Please design the rear cross member of the filter bracket on the machine's roof. It joins two upright side plates and supports the rear edge of the shelf that lies on them.

Take x from the left plate's inner face, z from the roof, and distances forward from the plates' rear edges, with which the shelf's rear edge is flush. The right plate's inner face is at x 438, and the shelf's underside at z 182. Plates and shelf are 10 mm PVC; a weld in PVC bears 4 MPa for good here.

Two filters of 45 N each, full, stand at x 155 and 287, 145 mm forward. A front member centred 185 mm forward carries the rest of their weight. Pipe sockets of 29 mm diameter pass underneath at the same two x positions, with their axes at z 130.

It sees room temperature and the odd drip of ferric chloride. We build 30 machines a year, with one in each.

A plain strip does this job: 438 mm long to fill the space between the plates, 22 mm deep and 10 mm thick. It is routed from PVC sheet, so that it welds to plates and shelf and stands the drips.

Most of the filters' weight goes to the front. With the strip flush at the rear, its share is 40/180 of 90 N, or 20 N. Over 438 mm that gives 1.5 N m, and 1,500 / (10 x 22² / 6) = 1.9 MPa, even if the shelf gives no help. Half the depth would see about 7.6 MPa, above the 4 MPa allowed.

There is 37.5 mm between the shelf and the tops of the pipe sockets. The strip leaves 15.5 mm of that free, so the pipes need no notches.

Lying flush with the rear edges of plates and shelf, it leaves its joints open to the welding rod from outside.

The part in build123d (millimetres):

```python
"""Bracket rear, drawn flat: x here is the brief's x + 160, y is the brief's z + 850, and z runs forward from the plates' rear edges."""

from build123d import *

T = 10
MID = 608
IN_MID = MID - T
BRACKET_X = 150
SHELF = 1042
BRACKET_RAIL_Z = 1010


def rect(u0, u1, v0, v1, r=0, mode=Mode.ADD):
    with Locations(((u0 + u1) / 2, (v0 + v1) / 2)):
        if r:
            RectangleRounded(u1 - u0, v1 - v0, r, mode=mode)
        else:
            Rectangle(u1 - u0, v1 - v0, mode=mode)


def holes(d, points):
    with Locations(*points):
        Circle(d / 2, mode=Mode.SUBTRACT)


box = (BRACKET_X + T, IN_MID, BRACKET_RAIL_Z, SHELF - T)
t = T
r = 0
drilled = ()

with BuildPart() as p:
    with BuildSketch():
        rect(*box, r)
        for d, points in drilled:
            holes(d, points)
    extrude(amount=t)

result = p.part
```
